In filtered air, a camera's sheet cover stands on two of these posts, 600 a year in all, which also carry its ground to the mounting plate. Taking the plate's top as z = 0, each post screws into an M3 thread through the 5 mm plate without reaching its underside, and takes an M3 x 6 screw through the cover's 1 mm roof, whose lower face is at z = 35. Circuit boards end 4 mm from the post's axis on one side and the cover's wall is 4.25 mm away on the other; a hand may push the top sideways with 56 N at z = 36.

Free-cutting brass turns quickly from hexagon bar, and nickel plating keeps it clean and conducting. The bar is 6 mm across flats, which leaves at least 0.5 mm to the boards and 0.7 mm to the wall however the post is turned, and gives a spanner its grip.

The stud is 4.8 mm long, so it stops 0.2 mm inside the plate. A catalogue post with a 6 mm stud would stand proud. A relief, 1.3 mm wide and 2.3 mm in diameter, lets the thread run out and the shoulder seat flat.

That relief is the weakest section. The push tips the post about its 3 mm foot radius, so the stud pulls 56 x 36 / 3 = 670 N. Over 4.15 mm² that is 162 MPa, about half the yield of half-hard bar.

The top is threaded 8 mm deep for a screw that enters 5 mm, and drilled to 10 mm to give the tap room. A countersunk mouth, 3.8 mm wide, starts the screw.

CAD program (FreeCAD, mm):

```python
"""Standoff."""

from math import cos, radians, sin, tan
import FreeCAD as App
import Part
from FreeCAD import Vector

POST_AF = 6
POST_H = 35
POST_MOUTH = 3.8
M3 = 3
M3_CORE = 2.5
STUD_L, STUD_CHAMFER, RELIEF_D, RELIEF_W = 4.8, 0.4, 2.3, 1.3
POST_THREAD_L, POST_DRILL_L = 8, 10

flat, corner = POST_AF / 2, POST_AF / 2 + 0.5
drop, sink = (corner - flat) * tan(radians(30)), (POST_MOUTH - M3) / 2

# Half section as (radius, z), with the stepped bore at the top
section = [
    (0, -STUD_L), (M3 / 2 - STUD_CHAMFER, -STUD_L), (M3 / 2, STUD_CHAMFER - STUD_L), (M3 / 2, -RELIEF_W),
    (RELIEF_D / 2, -RELIEF_W), (RELIEF_D / 2, 0), (flat, 0), (corner, drop), (corner, POST_H - drop),
    (flat, POST_H), (POST_MOUTH / 2, POST_H), (M3 / 2, POST_H - sink),
    (M3 / 2, POST_H - POST_THREAD_L), (M3_CORE / 2, POST_H - POST_THREAD_L),
    (M3_CORE / 2, POST_H - POST_DRILL_L), (0, POST_H - POST_DRILL_L),
]
# The section stands on YZ, so the seam of the turned faces falls on a flat of the hexagon
profile = Part.makePolygon([Vector(0, r, z) for r, z in section + section[:1]])
turned = Part.Face(profile).revolve(Vector(0, 0, 0), Vector(0, 0, 1), 360)

hex_r = flat / cos(radians(30))
hex_points = [Vector(hex_r * cos(radians(a)), hex_r * sin(radians(a)), -POST_H) for a in range(0, 360, 60)]
hexagon = Part.Face(Part.makePolygon(hex_points + hex_points[:1]))
post = turned.common(hexagon.extrude(Vector(0, 0, 3 * POST_H)))

result = post
Part.show(result)
```
